Two joints of our arm use the same 100 W motor and the same type of belt, and I want one mounting part for both, so 800 a year. The datum is the motor's shaft, with u along the line to the driven shaft. The motor is 40 mm square with a 30 mm pilot and two plain M4 holes on one diagonal, on a 46 mm circle. Both castings offer four M4 threads at u = ±10, v = ±27. The motor must slide 1.5 mm each way along u. Peak belt pull is about 61 N.

At the first joint your part sits on its motor side, in a pocket of 47 mm (u) by 70 mm with 10 mm corners. At the second it sits on its other side. There the belt's edge runs only 5.2 mm from the motor's face, and a 27 mm disc on the shaft begins 3 mm from that face.

One flat plate serves both joints if it can be clamped from either side, so it has no raised features. It is S235, laser-cut, bored, tapped and zinc-plated.

The second joint sets the thickness. At 4 mm the plate stays 1.2 mm under the belt and still gives the motor's M4 screws a full diameter of thread. The bore is 30 H7 right through. It locates the motor's pilot, and the 27 mm disc turns inside it with 1.5 mm all round.

The first joint sets the outline: 43 x 66 mm with 8 mm corners. After 1.5 mm of travel, 0.5 mm is left to the pocket's wall.

The four slots are 4.5 mm wide and allow 3 mm of travel in all. At v = ±27 their screw heads clear the motor's body by 3.5 mm, so they can be tightened from the motor's side too.

CAD program (OpenSCAD, mm):

```openscad
// Wrist motor plate.

$fn = 96;

// The origin is the motor shaft's axis, on the plate's motor side; z runs toward the belt.
side = [43, 66];
corner = 8;
thick = 4;
pilot = 30;
bolts = [46, 2, 4];  // circle, count, thread
TENSION = 1.5;  // travel of a motor plate each way in its slots
slots = [[10, 27], [-10, 27], [-10, -27], [10, -27]];
LEAD = 0.5;
CLEAR = 4.5;  // for the M4 screws in the slots
eps = 0.01;

module rounded_rectangle(size, r) {
    offset(r = r)
        square([size[0] - 2 * r, size[1] - 2 * r], center = true);
}

module slot(travel, d) {
    hull()
        for (x = [-travel, travel])
            translate([x, 0])
                circle(d = d);
}

// Evenly spaced places on a circle.
module bolt_circle(d, count, first) {
    for (k = [0 : count - 1])
        rotate([0, 0, first + k * 360 / count])
            translate([d / 2, 0, 0])
                children();
}

module plate_blank() {
    linear_extrude(height = thick)
        difference() {
            rounded_rectangle(side, corner);
            for (p = slots)
                translate(p)
                    slot(TENSION, CLEAR);
        }
}

// A round seat with a lead-in chamfer at its mouth, z = 0.
module bored(d, depth, lead = LEAD) {
    rotate_extrude()
        polygon([
            [0, -eps],
            [d / 2 + lead + eps, -eps],
            [d / 2, lead],
            [d / 2, depth],
            [0, depth]
        ]);
}

difference() {
    plate_blank();

    // motor pilot H7
    bored(pilot, thick + 0.5);

    // motor threads
    bolt_circle(bolts[0], bolts[1], first = 45)
        translate([0, 0, -eps])
            cylinder(d = bolts[2], h = thick + 2 * eps);
}
```
